This plate joins a robot's lifting arms to its screwdriving tool. Take x from the middle, z up from the head's lower end.

Behind it are two arm faces in one plane, with M4 threads at x ±44, z 110.5 to 178.5 in steps of 17. The left arm has 4 mm dowels at z 119 and 170, 4 mm proud. A fixed cover lies 2 mm behind that plane.

In front it carries:
- a 12 mm guide rail, 75 mm long: M3 at x −27, z 64.5, 89.5 and 114.5
- an upper stop: M5 at x −19, z 135
- a stop block: M4 at (34, 43), (26, 33) and (26, 22)
- a cylinder bracket with M4 threads in its back at x 6 and 30, z 150

The tool weighs up to 6 kg, 51 mm ahead of the arm faces. Work passes underneath, so stay above z 0. Indoor use, 600 a year.

Everything on the tool depends on one flat plate, so I mill it from 6061-T6, face both sides and anodise it. It is 8 mm thick, 102 mm wide and reaches from z 10 to 215. The lowest 25 mm are 80 mm wide.

The tool's 59 N at 51 mm makes 3.0 N m. The arm screws spread over 68 mm, so this amounts to a pull of about 44 N, which ten M4 screws carry easily.

Only the left arm's dowels locate the plate: a round hole below and a slot above that points to it. Dowels in both arms would fight any error in their spacing. The right side has plain 4.5 mm holes.

The cylinder bracket is screwed on from behind. With the cover only 2 mm away, those two holes are countersunk so that no head stands out. The threads for rail, upper stop and stop block go right through the plate.

CAD program (CadQuery, mm):

```python
"""Slide plate."""

import cadquery as cq

BOTH = (-1, 1)
CLEARANCE = {3: 3.4, 4: 4.5, 5: 5.5, 6: 6.6, 8: 9, 16: 16.2}  # ISO 273 medium up to M8; M16 is closer
DOWEL_FIT = 0.02  # an m6 dowel's hole is reamed so much under size where it is pressed in, and over size where it slips in
DOWEL_SLOT = (2, 0.05)  # the slot for a second dowel is so much longer and wider than it
PIN_D = 4
RAIL_12 = dict(width=12, height=8, pitch=25, sink=4.5, top=13, gap=3, across=27, length=34.7, holes=(15, 20), deep=3.5)
HEAD_HALF = 51
ARM_Z = 144.5
ARM_X = 44
ARM_SCREW_PITCH = 17
ARM_PINS = [(-ARM_X, ARM_Z + s * 1.5 * ARM_SCREW_PITCH) for s in BOTH]  # on the left arm
SLIDE_BACK, SLIDE_FACE, SLIDE_BOTTOM, SLIDE_TOP, SLIDE_NOTCH = -53, -61, 10, 215, (40, 35)
BIT_X = -27
AIR_RAIL = (52, 75)
CARRIER_TOP = 127
CYLINDER = (18, 154)  # the shoulder behind its nose
CYLINDER_BRACKET, CYLINDER_BRACKET_SCREWS = (34, 32, 8), (-12, 12)
STOP_BLOCK_SCREWS = ((34, 43), (26, 33), (26, 22))
TOP_STOP_D = 16
TOP_STOP = (-19, CARRIER_TOP + TOP_STOP_D / 2)


def rail_holes(rail, start, length):
    count = int((length - 10) // rail["pitch"]) + 1
    return [start + length / 2 + (k - (count - 1) / 2) * rail["pitch"] for k in range(count)]


ARM_SCREWS = [(s * ARM_X, ARM_Z + k * ARM_SCREW_PITCH) for s in BOTH for k in range(-2, 3)]
AIR_RAIL_SCREWS = [(BIT_X, z) for z in rail_holes(RAIL_12, *AIR_RAIL)]

thick, (notch_x, notch_z) = SLIDE_BACK - SLIDE_FACE, SLIDE_NOTCH
half = [(notch_x, SLIDE_BOTTOM), (notch_x, notch_z), (HEAD_HALF, notch_z), (HEAD_HALF, SLIDE_TOP)]
notch_corners = cq.selectors.BoxSelector(
    (-notch_x - 1, SLIDE_FACE - 1, notch_z - 1), (notch_x + 1, SLIDE_BACK + 1, notch_z + 1)
)

plate = (
    cq.Workplane("XZ", origin=(0, SLIDE_FACE, 0))
    .polyline([*half, *[(-x, z) for x, z in half[::-1]]])
    .close()
    .extrude(-thick)
)
plate = plate.faces("<Z").edges("|Y").fillet(3)
plate = plate.edges(notch_corners).fillet(7)
plate = plate.faces(">Z").edges("|Y").fillet(2)

# From the front
front = cq.Workplane("XZ", origin=(0, SLIDE_FACE, 0))
plate = (
    plate.copyWorkplane(front)
    .pushPoints(ARM_SCREWS)
    .hole(CLEARANCE[4])
    .copyWorkplane(front)
    .pushPoints(ARM_PINS[:1])
    .hole(PIN_D + DOWEL_FIT)
    .copyWorkplane(front)
    .pushPoints(ARM_PINS[1:])
    .slot2D(PIN_D + DOWEL_SLOT[0], PIN_D + DOWEL_SLOT[1], 90)
    .cutThruAll()
    .copyWorkplane(front)
    .pushPoints(AIR_RAIL_SCREWS)
    .hole(3)
    .copyWorkplane(front)
    .pushPoints([TOP_STOP])
    .hole(5)
    .copyWorkplane(front)
    .pushPoints(STOP_BLOCK_SCREWS)
    .hole(4)
)

# From the back, for ISO 10642 heads
plate = (
    plate.copyWorkplane(cq.Workplane("ZX", origin=(0, SLIDE_BACK, 0)))
    .pushPoints([(CYLINDER[1] - CYLINDER_BRACKET[2] / 2, CYLINDER[0] + x) for x in CYLINDER_BRACKET_SCREWS])
    .cskHole(CLEARANCE[4], 2.24 * 4, 90)
)

result = plate
```
